An emptying dock for a robot vacuum has an 800 W suction motor standing upright in a plastic shell, in somebody's hallway. This part carries the motor's lower end and keeps its buzz out of the shell. Heights in mm from the floor of the shell's socket.
- Socket: round, 14 deep, 36.2 across at its mouth and 35.9 at the bottom.
- Motor nose: 26 across, 12 long, its end 6 above the socket's floor.
- Motor: 0.95 kg, 30,000 rpm, starting torque up to 0.4 N m, which this part must hold.
- A second mount steadies the motor's top.
- Warm, dry air; runs of some seconds, for years.
- No tools or glue at assembly.
- 100,000 a year.

Rubber between motor and shell does both jobs, carrying and quieting, and EPDM keeps its spring in warm air. The cup is pressed in a two-plate mould.

Its floor is 6 thick with a 16 hole, so the motor stands on a ring of about 300 mm². At 3 MPa stiffness that is 3 x 300 / 6 = 150 N/mm, and 0.95 kg bounces on it at some 60 Hz. The wall raises that somewhat, but the motor's 500 Hz stays far above.

The wall is 5.8 thick and 14 high overall, level with the socket's mouth. Its bore of 25.2 is 0.4 tight a side on the nose, and its outside, 36.6 to 36.8, is about 0.3 tight in the socket. Squeezed by 0.7 in 5.8, it presses with roughly 0.3 MPa over 650 mm². With a friction of 0.5 that holds more than 1 N m against the 0.4 at starting, so it needs no key or glue.

CAD program (build123d, mm):

```python
"""Fan cup. Heights here are from the room's floor; the socket's floor is at z = 14."""

from build123d import *

WALL = 2
FAN_Z = (20, 127)
FAN_SHELL_Z = (12, 135)


def outline(*corners):
    """A polygon; a corner (x, y, r) is rounded."""
    area = sum(a[0] * b[1] - b[0] * a[1] for a, b in zip(corners, corners[1:] + corners[:1]))
    with BuildSketch() as s:
        Polygon(*[c[:2] for c in corners[::1 if area > 0 else -1]], align=None)
        for x, y, r in (c for c in corners if len(c) > 2):
            fillet(s.vertices().sort_by_distance((x, y, 0))[0], r)
    return s.sketch


def spun(profile, arc=360, start=0):
    """A profile of (radius, height) corners, revolved about z."""
    return Rot(0, 0, start) * Solid.revolve(Plane.XZ * outline(*profile).face(), arc, Axis.Z)


def turned(*profile):
    add(spun(profile))


z = FAN_SHELL_Z[0] + WALL
with BuildPart() as cup:
    turned((8, z), (18.3, z), (18.4, z + 14), (12.6, z + 14), (12.6, FAN_Z[0]), (8, FAN_Z[0]))

result = cup.part
```
